This block closes the far end of a wafer stage's slide. It holds two guide rods and the tail of the lead screw, and stops the carriage. Datum: the bed's top, the slide's middle line, and the face toward the carriage.

Rods 8 mm across lie at y = ±23.5, 12.5 mm up, and enter 11.5 mm. The screw lies between them at the same height. Its 5 mm journal runs in a plastic bush, 7 mm outside and 11 mm long, with a flange 11 x 1 mm; a 0.5 mm shim lies between flange and screw shoulder. The carriage must be able to touch the block's face.

The bed is 70 mm wide and ends 17 mm behind that face. It has M5 threads 8.5 mm behind the face at y = ±14, and key holes for locking the rods from below at y = ±23.5. A plate on the carriage reaches 5 mm past the block's face, 25 mm above the bed.

One rod may press with up to 100 N. 200 a year.

The plate that passes overhead limits the height: at 24 mm the block clears it by 1 mm. The M5 heads are sunk 6 mm for the same reason. Length and width, 17 x 70 mm, follow the end of the bed.

The rods sit in blind reamed holes, 12 mm deep. That leaves 0.5 mm beyond their ends, so the rods never hold the blocks apart, while the closed ends keep them from sliding out. The load on a seat is small: 100 N on 8 x 11.5 mm is 1.1 MPa. An M4 thread from below locks each rod.

Flange and shim together are 1.5 mm thick. They lie in a recess 2 mm deep; on the open face they would meet the carriage before the block did. Behind it comes the bush's 7 mm seat, and a 5.5 mm hole runs on through the block.

Aluminium 6061-T6, milled, reamed and anodised. All three bores are cut from the same face, which keeps rods and screw on one level.

The model, in build123d:

```python
"""Stage end block."""

from types import SimpleNamespace as Sizes
from build123d import *

STAGE = Sizes(length=330, width=70, bed=10, block_l=17, block_h=24, axis=12.5, carriage_l=50, gap=1.5, top=25, pad=0,
              rod=8, rod_y=23.5, rod_in=12, bush=(8, 10, 12), screw=8, pitch=2, lead=4, nut=(14, 20), bearing=(5, 7, 11), flange=11, shim=(5, 10),
              block_y=14, block_m=5, block_screw=25, block_sink=6, knob=(20, 19), stub=15, knob_m=4, knob_screw=6, knob_at=4.5,
              mount=(85, 12.5), mount_m=5, load=(17, 13), load_depth=12, shoe_side=0,
              rod_screw=(4, 6), rod_side=-1)  # the rods are locked from below
JOURNAL_ROOM = 0.5
THRUST_SINK = 2
CHAMFER = 0.5
LEAD_IN = 0.3
BLOCK_SINK_D = 9.5
BLOCK_HOLE_D = 2.4
CLEAR = {2: 2.4, 2.5: 2.9, 3: 3.4, 4: 4.5, 5: 5.5, 8: 9}
CAP_HEAD = {2: 3.8, 2.5: 4.5, 3: 5.5, 4: 7, 5: 8.5}
REAM_STOCK = 0.2
REAM_RUN_OUT = 0.6
UP = (0, 0, 1)
LEFT = (-1, 0, 0)
BOTH = (-1, 1)
UNDER = (Align.CENTER, Align.CENTER, Align.MAX)


def at(point, out=UP, x_dir=None):
    return Plane(origin=point, x_dir=x_dir, z_dir=out).location


def span(size):
    return size if isinstance(size, tuple) else (-size / 2, size / 2)


def block(x, y, z, mode=Mode.ADD):
    """A box; each size is (from, to), or a length about zero."""
    (x0, x1), (y0, y1), (z0, z1) = (sorted(span(size)) for size in (x, y, z))
    with Locations((x0, y0, z0)):
        Box(x1 - x0, y1 - y0, z1 - z0, align=Align.MIN, mode=mode)


def drill(places, out, d, depth):
    with Locations(*[at(p, out) for p in places]):
        Cylinder(d / 2, depth, align=UNDER, mode=Mode.SUBTRACT)


def lead_in(places, out, d):
    with Locations(*[at(p, out) for p in places]):
        Cone(d / 2 - LEAD_IN, d / 2 + LEAD_IN, 2 * LEAD_IN, align=UNDER, mode=Mode.SUBTRACT)


def seat(places, out, d, depth):
    """H7 holes with a lead-in."""
    drill(places, out, d, depth)
    lead_in(places, out, d)


def ream(places, out, d, depth):
    """Blind seats; the pilot goes a little deeper."""
    seat(places, out, d, depth)
    drill(places, out, d - REAM_STOCK, depth + REAM_RUN_OUT)


def counterbore(places, out, m, depth, sink, d=None):
    drill(places, out, CLEAR[m], depth)
    drill(places, out, d or CAP_HEAD[m] + 1, sink)


s = STAGE
middle_hole = False

middle = s.block_l / 2
with BuildPart() as end:
    block((0, s.block_l), s.width, (0, s.block_h))
    chamfer(end.edges().group_by(Axis.Z)[-1], CHAMFER)
    ream([(0, j * s.rod_y, s.axis) for j in BOTH], LEFT, s.rod, s.rod_in)
    drill([(0, 0, s.axis)], LEFT, s.flange + JOURNAL_ROOM, THRUST_SINK)
    ream([(THRUST_SINK, 0, s.axis)], LEFT, *s.bearing[1:])
    drill([(0, 0, s.axis)], LEFT, s.bearing[0] + JOURNAL_ROOM, s.block_l)
    counterbore([(middle, j * s.block_y, s.block_h) for j in BOTH], UP, s.block_m, s.block_h, s.block_sink, BLOCK_SINK_D)
    if middle_hole:
        drill([(middle, 0, s.block_h)], UP, BLOCK_HOLE_D, s.block_h - s.axis)
    drill([(middle, j * s.rod_y, s.axis + s.rod_side * s.block_h) for j in BOTH], (0, 0, s.rod_side), s.rod_screw[0], s.block_h)

result = end.part
```
